This plate ties the right hip drive of an exoskeleton to its waist tube and holds the drive's output bearing, 66 mm across and 8 wide. Depths run outboard from the gearbox's mounting face, and angles from forward through up about the hip axis. The gearbox has a 65.96 mm pilot that enters 2.8 mm and presses on the bearing's outer ring, a 1 mm O-ring round it, and eight M3 threads on a 75 mm circle, the first at 30°. A bridge stands on the plate at depth 12, with M4 screws on that circle at 108.75°, 142.5° and 176.25°, and 4 mm dowels at 97.5° and 187.5°. The tube's wall is at depth 5 and starts 52 mm behind the axis. Its four M5 screws, 28 × 20 apart, and two dowels 20 apart are centred 74 behind. A crank sweeps past at depth 12.4. Peak torque is 42 N·m, a stumble tilts the bearing with 89 N·m, and 200 are made a year.

The depths given leave 12 mm for the disc and 7 mm for the tail that lies on the tube. The stumble twists that tail: 89,000/(0.3 × 40 × 7²) = about 150 MPa of shear. 6061 yields in shear at about 140 MPa, so the plate is milled from 7075.

The bearing is pressed into a 65.99 mm bore from the gearbox side, against a 1.2 mm lip with a 60.5 mm opening. The gearbox's pilot follows into the same bore and clamps the ring, so one cut lines up bearing and gears. A shallow 68.7 mm recess takes the O-ring.

The disc is 83 mm across, just enough to surround the 75 mm screw circle. The M3 heads are sunk 3 mm so that the crank clears them. The tail is as wide as the tube, 40 mm, and joins the disc with 12 mm fillets. Pressed dowels, not screw friction, set the places of tube and bridge.

CAD program (CadQuery, mm):

```python
"""Right hip plate. The origin is on the hip axis: x forward, y up, z outboard. The gearbox's mounting face, depth 0, lies at z = 29."""

import math
import cadquery as cq

LINER_Y = 184
TUBE_WIDE = 40
TUBE_DEEP = 20
WAIST_Y = 213
TUBE_SCREWS = [(x, y) for x in (-14, 14) for y in (-10, 10)]
TUBE_DOWELS = [(0, -10), (0, 10)]
TAIL_X = -74
DRIVE_Y, DRIVE_TURN = LINER_Y + 5, 142.5  # the drive's own x points opposite the middle of the crank's sweep
TIGHT, PRESSED = 0.01, 0.02  # what a bearing's seat, and the hole for a pin or bush, is under size
BEARINGS = {"3803": (17, 26, 7), "695": (5, 13, 4), "RA5008": (50, 66, 8)}
OUTPUT_BEARING_W = (31.8, 39.8)
OUTPUT_SHOULDERS = (53.5, 60.5)
PLATE_W = (29, 41)
TAIL_W = WAIST_Y + TUBE_DEEP / 2 - DRIVE_Y
RING_BOLT = 37.5
HIP_DISC = 41.5
RING_BOLTS, RING_SEAT, RING_WELL = [(RING_BOLT, 22.5 + 45 * k) for k in range(8)], 38, 6
BRIDGE_SCREWS = [(RING_BOLT, a) for a in (-33.75, 0, 33.75)]
BRIDGE_DOWELS = [(RING_BOLT, a) for a in (-45, 45)]
DOWEL_D = 4
CLEAR = {2: 2.4, 2.5: 2.9, 3: 3.4, 4: 4.5, 5: 5.5}


def polar(radius, angle):
    return radius * math.cos(math.radians(angle)), radius * math.sin(math.radians(angle))


def circle_of(places, turn=0):
    return [polar(radius, angle + turn) for radius, angle in places]


PLATE_SEAT, SEAL_BORE, SEAL_DEEP = BEARINGS["RA5008"][1] - TIGHT, 68.7, 0.8  # a 1 mm O-ring lies round the gearbox's pilot


def make_right_hip_plate():
    low, high = PLATE_W
    tail = (
        cq.Workplane("XY", origin=((TAIL_X - 22) / 2, 0, TAIL_W))
        .rect(22 - TAIL_X, TUBE_WIDE)
        .extrude(high - TAIL_W)
        .edges("|Z")
        .fillet(6)
    )
    neck_x = -math.sqrt(HIP_DISC**2 - (TUBE_WIDE / 2) ** 2)
    plate = (
        cq.Workplane("XY", origin=(0, 0, TAIL_W))
        .circle(HIP_DISC)
        .extrude(high - TAIL_W)
        .union(tail)
        .edges("|Z")
        .edges(cq.selectors.BoxSelector((neck_x - 1, -TUBE_WIDE, low), (neck_x + 1, TUBE_WIDE, high)))
        .fillet(12)
        .union(cq.Workplane("XY", origin=(0, 0, low)).circle(HIP_DISC).extrude(TAIL_W - low))
    )
    bore = (
        cq.Workplane("XZ")
        .polyline([
            (0, low),
            (SEAL_BORE / 2, low),
            (SEAL_BORE / 2, low + SEAL_DEEP),
            (PLATE_SEAT / 2 + 0.3, low + SEAL_DEEP),
            (PLATE_SEAT / 2, low + SEAL_DEEP + 0.3),
            (PLATE_SEAT / 2, OUTPUT_BEARING_W[1]),
            (OUTPUT_SHOULDERS[1] / 2, OUTPUT_BEARING_W[1]),
            (OUTPUT_SHOULDERS[1] / 2, high),
            (0, high),
        ])
        .close()
        .revolve(360, (0, 0, 0), (0, 1, 0))
    )
    return (
        plate.cut(bore)
        .copyWorkplane(cq.Workplane("XY", origin=(0, 0, high)))
        .pushPoints(circle_of(RING_BOLTS, DRIVE_TURN))
        .cboreHole(CLEAR[3], RING_WELL, high - RING_SEAT)
        .pushPoints(circle_of(BRIDGE_SCREWS, DRIVE_TURN))
        .hole(4)
        .pushPoints(circle_of(BRIDGE_DOWELS, DRIVE_TURN))
        .hole(DOWEL_D - PRESSED)
        .pushPoints([(TAIL_X + x, y) for x, y in TUBE_SCREWS])
        .hole(CLEAR[5])
        .pushPoints([(TAIL_X + x, y) for x, y in TUBE_DOWELS])
        .hole(DOWEL_D - PRESSED)
    )


result = make_right_hip_plate()
```
